A stepper motor's shaft needs a steady push into its far bearing, to take out the end play. Please design the spring that gives it.

It sits on the motor's rear cover, a flat steel disc 15 mm across, and must stay within that edge. Two steel studs on the cover, 2.0 mm across and 0.6 mm high, stand 5.6 mm either side of the shaft's axis. They can be riveted over.

The shaft's end is a dome of 2 mm radius, 0.45 mm above the cover's face, turning at up to 20 turns a second in grease. The push there should be 3.3 to 3.8 N, since the drive pulls the shaft back with up to 2.9 N. An overload can move the shaft out another 0.2 mm, to a stop, and the spring must survive that.

It works indoors, dry, at 0 to 55 °C. We build 200,000 motors a year, with one spring in each.

The shaft's end already stands 0.45 mm proud, so a flat leaf gets its preload from that height and needs no forming. It is stamped from 0.2 mm stainless 301: a 14.8 mm disc with a tongue cut free in the middle. It is drawn as fitted, with the tongue lifted 9°, or 0.48 mm on the axis.

- **Softness:** clamped at its root, the tongue alone would give about 193,000 × 3.1 × 0.2³ / (4 × 3.4³) = 30 N/mm, or 14 N. The rivets sit beside the axis instead, so the disc flexes too. I estimate 3.7 N, still to be tested.
- **Strength:** at the stop the force is 3.7 × 0.68 / 0.48 = 5.2 N. The root is 4.47 mm wide and 3.4 mm from the axis, so it sees 6 × 5.2 × 3.4 / (4.47 × 0.2²) = 590 MPa. The slot's ends see more, so they are rounded to 0.75 mm and the strip is extra hard.
- **Taper:** it spreads the bending along the tongue.

CAD program (FreeCAD, mm):

```python
"""Leaf spring."""

from math import cos, radians, sin

import FreeCAD as App
import Part
from FreeCAD import Vector

COVER_T = 1
RIVET_R = 5.6
STUD_D = 2
STUD_PLAY = 0.1
LEAF_D, LEAF_T = 14.8, 0.2
LEAF_ROOT, LEAF_TAPER, NOSE_R, LEAF_SLOT, LEAF_R, LEAF_ANGLE = 3.4, 22, 0.8, 1.5, 5, 9
LEAF_SIDE = (LEAF_ROOT + NOSE_R * sin(radians(LEAF_TAPER))) / cos(radians(LEAF_TAPER))


def make_face(*curves):
    return Part.Face(Part.Wire([curve.toShape() for curve in curves]))


def extrude_both(face, direction):
    return face.translated(direction * -1).extrude(direction * 2)


def flip(p):
    """The point across the X axis."""
    return Vector(p.x, -p.y, p.z)


# directions along and square to the tongue's +y side
along = Vector(-cos(radians(LEAF_TAPER)), sin(radians(LEAF_TAPER)), 0)
across = Vector(sin(radians(LEAF_TAPER)), cos(radians(LEAF_TAPER)), 0)

# tongue, tapered for even stress
tip = across * NOSE_R
root = tip + along * LEAF_SIDE
tongue = make_face(
    Part.Arc(flip(tip), Vector(NOSE_R, 0, 0), tip),
    Part.LineSegment(tip, root),
    Part.LineSegment(root, flip(root)),
    Part.LineSegment(flip(root), flip(tip)),
)

# opening for the tongue and the slot round it, whose wide round ends ease the stress
nose = across * (NOSE_R + LEAF_SLOT)
end = nose + along * LEAF_SIDE
end_mid = root + (across + along) * (LEAF_SLOT / 2)
opening = make_face(
    Part.Arc(flip(nose), Vector(NOSE_R + LEAF_SLOT, 0, 0), nose),
    Part.LineSegment(nose, end),
    Part.Arc(end, end_mid, root),
    Part.LineSegment(root, flip(root)),
    Part.Arc(flip(root), flip(end_mid), flip(end)),
    Part.LineSegment(flip(end), flip(nose)),
)


def bend(radius, angle):
    """Point on the tongue's bend, at an angle from its root."""
    a = radians(angle)
    return Vector(-LEAF_ROOT + radius * sin(a), 0, LEAF_R + LEAF_T - radius * cos(a))


# the tongue, as the shaft's end lifts it
low_r, high_r = LEAF_R + LEAF_T, LEAF_R
run = Vector(cos(radians(LEAF_ANGLE)), 0, sin(radians(LEAF_ANGLE))) * (LEAF_D / 2)
low_start, high_start = Vector(-LEAF_D / 2, 0, 0), Vector(-LEAF_D / 2, 0, LEAF_T)
low_end, high_end = bend(low_r, LEAF_ANGLE) + run, bend(high_r, LEAF_ANGLE) + run
strip = make_face(
    Part.LineSegment(low_start, bend(low_r, 0)),
    Part.Arc(bend(low_r, 0), bend(low_r, LEAF_ANGLE / 2), bend(low_r, LEAF_ANGLE)),
    Part.LineSegment(bend(low_r, LEAF_ANGLE), low_end),
    Part.LineSegment(low_end, high_end),
    Part.LineSegment(high_end, bend(high_r, LEAF_ANGLE)),
    Part.Arc(bend(high_r, LEAF_ANGLE), bend(high_r, LEAF_ANGLE / 2), bend(high_r, 0)),
    Part.LineSegment(bend(high_r, 0), high_start),
    Part.LineSegment(high_start, low_start),
)
leaf = extrude_both(strip, Vector(0, LEAF_D / 2, 0))
leaf = leaf.common(extrude_both(tongue, Vector(0, 0, COVER_T)))

# the disc that lies on the cover
disc = Part.makeCylinder(LEAF_D / 2, LEAF_T)
disc = disc.cut(extrude_both(opening, Vector(0, 0, COVER_T)))
for y in (-RIVET_R, RIVET_R):
    disc = disc.cut(
        Part.makeCylinder((STUD_D + STUD_PLAY) / 2, 2 * COVER_T, Vector(0, y, -COVER_T))
    )

result = disc.fuse(leaf).removeSplitter()
Part.show(result)
```
